- This part closes a hole in the floor of an oil-filled gear case and supports the outer ring of a taper roller bearing above it.
- Datum: the case's underside, heights upward, on the bearing's axis.
- Hole: 62 mm bore. Below it is a 97 mm recess that ends at 14 mm, with four M6 threads on an 80 mm circle.
- Bearing ring: 62 mm outside, its back at 25 mm. It pushes down with up to 8 kN.
- The bearing's inner ring turns, and comes down to 26.2 mm.
- Nothing may stand out below the underside.
- Oil above, sewage 5 m deep below; neither may pass.
- 40 a year.

Two jobs share one round piece, so I turn it from S355: a plug that seals, and a rim that carries the bearing.

The spigot is 61.9 mm across and rises to 25 mm, where its rim backs the bearing ring. The middle is sunk 3 mm over a 53 mm circle. Only the fixed ring is touched, and the turning one clears the cap by over 4 mm. On about 570 mm² of rim, 8 kN gives 14 MPa.

An O-ring groove, 2.3 mm deep, runs round the spigot halfway between flange and bearing and keeps oil and sewage apart.

The flange is 96 mm across and 7 mm thick. With M6 heads 6 mm high, everything stays 1 mm inside the case's underside. Four screws share the thrust at 2 kN each. Their 6.6 mm holes are drilled in a jig after turning.

CAD program (CadQuery, mm):

```python
"""Bearing cap."""

import math
import cadquery as cq


def sin(a):
    return math.sin(math.radians(a))


def cos(a):
    return math.cos(math.radians(a))


def polar(r, a):
    return r * cos(a), r * sin(a)


def circle_of(n, r, first=0.0):
    return [polar(r, first + 360 * k / n) for k in range(n)]


CLEAR = {3: 3.2, 4: 4.5, 5: 5.5, 6: 6.6, 8: 9, 10: 11, 12: 13.5, 16: 17.5, 20: 22}
LEAD_IN = 0.8
GROOVE_DEPTH = 2.3
GROOVE_WIDTH = 4.15
PILOT_PLAY = 0.1
HELIX = 15
MOTOR_PINION = dict(module=2, teeth=20, hand=-1, z=233, width=26)
FIRST_WHEEL = dict(module=2, teeth=67, hand=1, z=234, width=24)
FIRST_PINION = dict(module=2, teeth=20, hand=1, z=141, width=36)
SECOND_WHEEL = dict(module=2, teeth=64, hand=-1, z=143, width=32)
SECOND_PINION = dict(module=3, teeth=17, hand=-1, z=51, width=60)
OUTPUT_WHEEL = dict(module=3, teeth=80, hand=1, z=53, width=55)


def pitch_r(gear):
    return gear["module"] * gear["teeth"] / cos(HELIX) / 2


STAGES = [(MOTOR_PINION, FIRST_WHEEL), (FIRST_PINION, SECOND_WHEEL), (SECOND_PINION, OUTPUT_WHEEL)]
CENTRES = [pitch_r(pinion) + pitch_r(wheel) for pinion, wheel in STAGES]
SECOND_ANGLE = 90 + math.degrees(math.acos((CENTRES[0] ** 2 + CENTRES[2] ** 2 - CENTRES[1] ** 2) / (2 * CENTRES[0] * CENTRES[2])))
B_32206 = (30, 62, 21.25, 20, 17)
SECOND_LOW = 25
CAP_D, CAP_T, CAP_RECESS = 96, 7, 14
CAP_SCREWS = circle_of(4, 40, SECOND_ANGLE + 45)


def groove(r, z):
    """An O-ring groove about z in a spigot of radius r, going up."""
    return [(r, z - GROOVE_WIDTH / 2), (r - GROOVE_DEPTH, z - GROOVE_WIDTH / 2), (r - GROOVE_DEPTH, z + GROOVE_WIDTH / 2), (r, z + GROOVE_WIDTH / 2)]


def shoulder(bearing):
    """The bore behind a cup, which clears its cone."""
    return round(bearing[1] - 0.29 * (bearing[1] - bearing[0]))


CAP_SPIGOT_R, CAP_RING_Z = (B_32206[1] - PILOT_PLAY) / 2, (CAP_RECESS + SECOND_LOW) / 2
BEARING_CAP = [(0, CAP_RECESS - CAP_T), (CAP_D / 2, CAP_RECESS - CAP_T, 0.5), (CAP_D / 2, CAP_RECESS, 0.5), (CAP_SPIGOT_R, CAP_RECESS), *groove(CAP_SPIGOT_R, CAP_RING_Z),
               (CAP_SPIGOT_R, SECOND_LOW, LEAD_IN), (shoulder(B_32206) / 2, SECOND_LOW, 0.5), (shoulder(B_32206) / 2, SECOND_LOW - 3), (0, SECOND_LOW - 3)]


def chamfered(outline):
    """The corners of an outline, with its chamfers cut."""
    points = []
    for k, p in enumerate(outline):
        if len(p) < 3:
            points.append(p)
            continue
        for q in (outline[k - 1], outline[(k + 1) % len(outline)]):
            f = p[2] / math.dist(p[:2], q[:2])
            points.append((p[0] + f * (q[0] - p[0]), p[1] + f * (q[1] - p[1])))
    return points


def turned(outline):
    return cq.Workplane("XZ").polyline(chamfered(outline)).close().revolve(360, (0, 0), (0, 1))


screw_holes = cq.Workplane("XY").pushPoints(CAP_SCREWS).circle(CLEAR[6] / 2).extrude(2 * CAP_RECESS)

result = turned(BEARING_CAP).cut(screw_holes)
```
